Inside a robot's wrist pivot, a short shaft takes the drive from a timing belt to a mitre gear. Measured along it from the apex of the gear's cone, the gear fills 8 to 23 mm, two sealed bearings of 10 × 22 × 6 mm begin at 23 and at 40.5 mm, and the belt pulley fills 49 to 69 mm with its belt at 62.5 mm. Gear and pulley have 10 mm bores with 3 mm keyways for keys 10 mm long, and an M4 set screw opposite each key; the shaft turns at about 4,000 rpm either way, with 1.9 N m at peak and up to 200 N of belt pull, and 400 are needed a year.

Both hubs and both bearings have 10 mm bores, so the shaft is 10 mm at each end with a 13 mm collar between the bearings, from 29 to 40.5 mm. The collar sets their distance, and bearings and hubs go on from either end.

Loads are light. A key seat 1.8 mm deep and a flat of 0.5 mm leave 7.7 mm of the section, and 16×1,900/(π×7.7³) gives 21 MPa in torsion. The belt pulls 19 mm outside the second bearing's middle, which bends the shaft there with 32×200×19/(π×10³) = 39 MPa.

So 42CrMo4 is used as tempered and needs no hardening after turning. Flats and key seats are milled on opposite sides: the key carries the torque, and the set screw on its flat only keeps the hub in place. Both journals are ground in one holding, 0.01 mm over size for a light press fit, so that the bearings run true to each other.

The model, in FreeCAD:

```python
"""J6 input shaft."""

import FreeCAD as App
import Part
from FreeCAD import Vector

PRESS = 0.01  # on a bearing's journal; with h6 it gives the fit k6
LEAD_IN = 0.5
PINION_Y = -46
BEVEL_BACK = 22
PULLEY_FLANGE = 1
PULLEY_FACE = 11
J6_BELT_Y = -108.5
KEYS = {10: (3, 1.2), 14: (5, 2), 19: (6, 2.5), 22: (6, 2.5)}  # DIN 6885, by shaft: the key's width, and how far it stands out
SHAFT_KEY = 10
FLAT = 0.5
SMALL_BEARING = (10, 22, 6)  # 6900, sealed

INPUT_BEARINGS = (BEVEL_BACK + 1, 40.5)  # from the apex

JOURNAL, COLLAR, BEVEL_NOSE = SMALL_BEARING[0], 13, 10
INPUT_END = PINION_Y - J6_BELT_Y + PULLEY_FACE / 2 + PULLEY_FLANGE
INPUT_FLATS = [(BEVEL_NOSE, BEVEL_BACK), (INPUT_END - 20, INPUT_END)]


def flatten(shape, d, z0, z1):
    """Cuts the flat for a set screw on a shaft's +x side."""
    return shape.cut(Part.makeBox(d, d, z1 - z0, Vector(d / 2 - FLAT, -d / 2, z0)))


def key_bed(span):
    """The floor of the keyseat in the middle of a hub's span, on a wrist shaft's -x side."""
    width, proud = KEYS[JOURNAL]
    x, z = width - proud - JOURNAL / 2, sum(span) / 2 + 0.5
    r, half = width / 2, (SHAFT_KEY - width) / 2
    a, b = Vector(x, -r, z - half), Vector(x, r, z - half)
    c, d = Vector(x, r, z + half), Vector(x, -r, z + half)
    return Part.Face(Part.Wire([
        Part.Arc(a, Vector(x, 0, z - half - r), b).toShape(),
        Part.LineSegment(b, c).toShape(),
        Part.Arc(c, Vector(x, 0, z + half + r), d).toShape(),
        Part.LineSegment(d, a).toShape(),
    ]))


def hub_seat(shape, span):
    """The key carries the torque; the set screw, on its flat, keeps the hub in place."""
    shape = flatten(shape, JOURNAL, *span)
    return shape.cut(key_bed(span).extrude(Vector(-JOURNAL / 2, 0, 0)))


shaft = Part.makeCylinder((JOURNAL + PRESS) / 2, INPUT_END - BEVEL_NOSE, Vector(0, 0, BEVEL_NOSE))
shaft = shaft.makeChamfer(LEAD_IN, [e for e in shaft.Edges if isinstance(e.Curve, Part.Circle)])

collar_start = INPUT_BEARINGS[0] + SMALL_BEARING[2]
shaft = shaft.fuse(Part.makeCylinder(COLLAR / 2, INPUT_BEARINGS[1] - collar_start, Vector(0, 0, collar_start)))
shaft = shaft.removeSplitter()

for span in INPUT_FLATS:
    shaft = hub_seat(shaft, span)

result = shaft
Part.show(result)
```
